- Hinge and travel stop for a sprung frame of soil-pressing discs behind a transplanter. One is fixed to each handle tube.
- Datum: the hinge axis, across the machine.
- Handle tube: 25 mm diameter, leaning 28° back, its axis 25 mm behind the hinge axis.
- The frame's arm swings outside the piece. Its inner face is 26.5 mm from the tube's centre plane, and 2 mm must stay free for weld scatter.
- Hinge: a 12 mm shoulder screw with an M10 thread 16 mm long, screwed in from outside.
- Stop: an 8 mm shoulder fixed to the arm, 70 mm from the hinge. In work it lies 22° below level, to the rear. It may swing 10° down and 28° up.
- Stones put up to 1.8 kN on the stop and 2.5 kN on the hinge.
- 400 a year, in mud.

Between the tube's side and the arm there are 26.5 - 12.5 = 14 mm. Less the 2 mm of float, 12 mm remains for the lug. That thickness also gives the M10 thread 1.2 diameters of hold.

One S235 plate, laser cut, serves as hinge and stop. The M10 hole is at the datum. A curved slot at 70 mm radius, 8.5 mm wide, guides the 8 mm shoulder, and its ends stop the frame 10° down and 28° up. No separate stops have to be set.

The plate lies against the side of the handle tube and is welded there. The hinge is ahead of the tube and the slot behind it, so neither screw meets the tube.

At least 9.7 mm of steel stays outside the slot. The stop's 1.8 kN on 8 x 12 mm is only 19 MPa. The plate is flat, so the same piece fits both sides.

CAD program (FreeCAD, mm):

```python
"""Press lug."""

import math
import FreeCAD as App
import Part
from FreeCAD import Vector

V = Vector
ORIGIN = V(0, 0, 0)


def polar(r, a):
    return V(r * math.cos(math.radians(a)), r * math.sin(math.radians(a)), 0)


def bearing_of(v):
    return math.degrees(math.atan2(v.y, v.x))


def tangents(circles):
    """For a line that runs anticlockwise round circles (centre, radius): the bearing at which it leaves each, and how far it has turned on it."""
    ways = [bearing_of(q - p) - math.degrees(math.acos((r - t) / (q - p).Length)) for (p, r), (q, t) in zip(circles, circles[1:] + circles[:1])]
    return ways, [(ways[k] - ways[k - 1]) % 360 for k in range(len(circles))]


PRESS_PIVOT = V(-618, 242, 0)
PRESS_BAR = V(-728, 198, 0)
PRESS_RANGE = (-10, 28)
PRESS_STOP = 70
PRESS_ARM_A = bearing_of(PRESS_BAR - PRESS_PIVOT) % 360


def wrap(*circles):
    """The outline that runs anticlockwise round circles (centre, radius)."""
    (ways, turns), edges = tangents(circles), []
    for k, (p, r) in enumerate(circles):
        (q, t), turn = circles[(k + 1) % len(circles)], turns[k]
        edges.append(Part.Arc(*(p + polar(r, ways[k - 1] + turn * f) for f in (0, 0.5, 1))).toShape())
        edges.append(Part.LineSegment(p + polar(r, ways[k]), q + polar(t, ways[k])).toShape())
    return Part.Face(Part.Wire(edges))


def arc_slot(r, a0, a1, width):
    """A round-ended slot along the arc of radius r about the origin, from bearing a0 to a1."""
    h, mid = width / 2, (a0 + a1) / 2
    edges = [
        Part.Arc(polar(r + h, a0), polar(r + h, mid), polar(r + h, a1)),
        Part.Arc(polar(r + h, a1), polar(r, a1) + polar(h, a1 + 90), polar(r - h, a1)),
        Part.Arc(polar(r - h, a1), polar(r - h, mid), polar(r - h, a0)),
        Part.Arc(polar(r - h, a0), polar(r, a0) + polar(h, a0 - 90), polar(r + h, a0)),
    ]
    return Part.Face(Part.Wire([e.toShape() for e in edges]))


def prism(face, z0, z1):
    return face.translated(V(0, 0, z0)).extrude(V(0, 0, z1 - z0))


PRESS_LUG_T = 12

ends = [PRESS_ARM_A - turn for turn in PRESS_RANGE]
outline = wrap((ORIGIN, 14), (polar(PRESS_STOP + 3, ends[1] - 4), 12), (polar(PRESS_STOP + 3, sum(ends) / 2), 13), (polar(PRESS_STOP + 3, ends[0] + 4), 12))
lug = prism(outline, -PRESS_LUG_T / 2, PRESS_LUG_T / 2)
bore = Part.makeCylinder(10 / 2, 2 * PRESS_LUG_T, V(0, 0, -PRESS_LUG_T))
slot = prism(arc_slot(PRESS_STOP, ends[1] + 0.1, ends[0] - 0.1, 8.5), -PRESS_LUG_T, PRESS_LUG_T)

result = lug.cut(bore).cut(slot)
Part.show(result)
```
